A vehicle charges at 48 V and 50 A through two copper bars in its side, and this part holds them apart and off the steel behind. Each bar is 120 × 18 × 4 mm and lies level, its middle 26 mm above or below the part's centre; two M4 countersunk screws hold it, 45 mm either side of the middle, and from its middle a 12 mm copper post runs out at the back. The part is screwed from behind to a 3 mm steel bracket with 4.5 mm holes at ±22 mm across and ±44 mm up. A window in the bracket, 104 mm across and 72 mm high about the part's centre, keeps the steel clear of the posts and of the bar screws' holes. The side's opening is 125 × 109 mm, and its outer face lies 16 mm before the bracket. Sprung contacts press on the warm bars for an hour at a time. 150 a year.

Warm bars under steady pressure would slowly sink into a soft thermoplastic, so I mill this from phenolic laminate, which stays hard and takes threads. The block is 120 × 104 × 15 mm, 2.5 mm clear of the opening all round and 1 mm behind the outer face.

Two grooves, 18.4 wide and 4 deep, let the bars lie flush, so a passing rack leg can't catch them. Almost 34 mm of laminate separates them. A 13 mm hole behind each bar passes its post without touching.

The bar screws bite into the 11 mm left under the grooves. The four bracket threads are blind, 10 mm deep, and their drill holes stop 3.6 mm short of the front. So no screw on the steel side comes through to the face where the bars are.

CAD program (CadQuery, mm):

```python
"""Charge insulator. The middle of its back, against the bracket, is the origin; y is up, and z runs out toward the bars."""

import cadquery as cq

CHARGE_W = 120
CHARGE_H = 104
CHARGE_T = 15
BAR_H, BAR_T, BAR_PITCH, BAR_SCREW_PITCH = 18, 4, 52, 90
BAR_PLAY, CHARGE_THREAD = 0.4, (4, 10)
TERMINAL_D = 12
CHARGE_FIXINGS = [(u, v) for u in (-22, 22) for v in (-44, 44)]
PITCH = {3: 0.5, 4: 0.7, 5: 0.8, 6: 1, 8: 1.25, 10: 1.5, 12: 1.75}
SIDES = (-1, 1)
CORNERS = [(i, j) for i in SIDES for j in SIDES]


def tapped(face, places, d, depth):
    """Blind threads, drilled two pitches deeper."""
    return (
        face.pushPoints(places).hole(d, depth)
        .pushPoints(places).hole(round(d - PITCH[d] + 0.01, 1), depth + 2 * PITCH[d])
    )


BAR_SCREWS = [(u * BAR_SCREW_PITCH / 2, v * BAR_PITCH / 2) for u, v in CORNERS]
BAR_TERMINALS, TERMINAL_HOLE = [(0, v * BAR_PITCH / 2) for v in SIDES], TERMINAL_D + 1

block = (
    cq.Workplane("XY")
    .box(CHARGE_W, CHARGE_H, CHARGE_T, centered=(True, True, False))
    .faces(">Z").workplane(origin=(0, 0, 0))
    .pushPoints(BAR_TERMINALS).rect(CHARGE_W, BAR_H + BAR_PLAY).cutBlind(-BAR_T)
    .pushPoints(BAR_SCREWS).hole(4)
    .pushPoints(BAR_TERMINALS).hole(TERMINAL_HOLE)
)
block = tapped(block.faces("<Z").workplane(origin=(0, 0, 0)), CHARGE_FIXINGS, *CHARGE_THREAD)

result = block
```
